Two horizontal rails carry the suction cups of a sheet lifter. They need a tie between them near each end, and the same tie should carry a hose manifold. That makes 200 a year.

Datum is the midpoint between the rails. The rails are 60 mm square tubes, with 4 mm walls and outer corners rounded to 8 mm, and have their centres 128 mm above and below it, so their facing sides are 196 mm apart. The manifold has a flat foot, 20 mm wide and 132 long, set upright on the front with M4 screws 58 mm above and below datum. Its seat must lie behind the rails' front faces, which are 30 mm ahead of the rails' centre plane.

If half the cups lose vacuum, one cup beyond the tie carries 1.5 kN, and the tie must make both rails share it. The frame is lifted and turned with every sheet, so keep it light.

The load is small, though it bends the tie. Even if all 1,500 N crossed from one rail to the other, 196 mm away, that would be 294 N m. On the 7,800 mm³ section modulus of a 50 x 3 square tube it makes 38 MPa, against a yield of 355. What counts is stiffness at the corners, so that the rails can't work against each other. A square tube welded all round to both rails gives that at 0.8 kg, where a flat bar would flex.

I saw it square to 196 mm, the gap between the rails. Being 50 mm against their 60, it sits 5 mm back on each side. That sets the manifold's foot behind the rails' faces. It leaves no flat ledge for the weld at front and rear: the rails are flat for only 44 mm between their rounded corners, so the tube's front and rear walls stand over the curves, with a gap of up to 0.6 mm. The weld must fill the groove there.

The front has about 38 mm of flat between its rounded corners, enough for the 20 mm foot. Two holes, 58 mm from the middle, go through the front wall only and take M4 threads. A 3 mm wall gives them four turns, enough for a light plastic manifold. The material is S355.

The part in build123d (millimetres):

```python
"""Frame strut."""

from build123d import *

FRAME_RAIL = 60
FRAME_TUBE = 50
FRAME_WALL = 3
FRAME_RAIL_Z = 128
MANIFOLD_SCREW = 58
UP = (0, 0, 1)
FAR = (0, 1, 0)
FRONT = (-1, 0, 0)
REAR = (1, 0, 0)
ON = (Align.CENTER, Align.CENTER, Align.MIN)
CUT = Mode.SUBTRACT


def at(x, y, z, way=UP, side=None):
    """A place whose z axis points that way, and its x axis to that side."""
    return Location(Plane((x, y, z), x_dir=side or (FAR if abs(way[0]) > 0.9 else REAR), z_dir=way))


def tube_section(w, h, wall):
    with BuildSketch() as section:
        RectangleRounded(w, h, 2 * wall)
        RectangleRounded(w - 2 * wall, h - 2 * wall, wall, mode=CUT)
    return section.sketch


def frame_tube(size, low, high, along_x=(), along_y=(), front=(), wall=FRAME_WALL):
    """Square tube along z, with (z, diameter) holes through both walls, or through the front wall only."""
    with BuildPart() as tube:
        with BuildSketch(Plane.XY.offset(low)):
            add(tube_section(size, size, wall))
        extrude(amount=high - low)
        for way, through, row in ((REAR, True, along_x), (FAR, True, along_y), (FRONT, False, front)):
            for z, d in row:
                with Locations(at(0, 0, z, way)):
                    Cylinder(d / 2, 2 * size, align=(Align.CENTER,) * 3 if through else ON, mode=CUT)
    return tube.part


half = FRAME_RAIL_Z - FRAME_RAIL / 2

result = frame_tube(FRAME_TUBE, -half, half, front=[(-MANIFOLD_SCREW, 4), (MANIFOLD_SCREW, 4)])
```
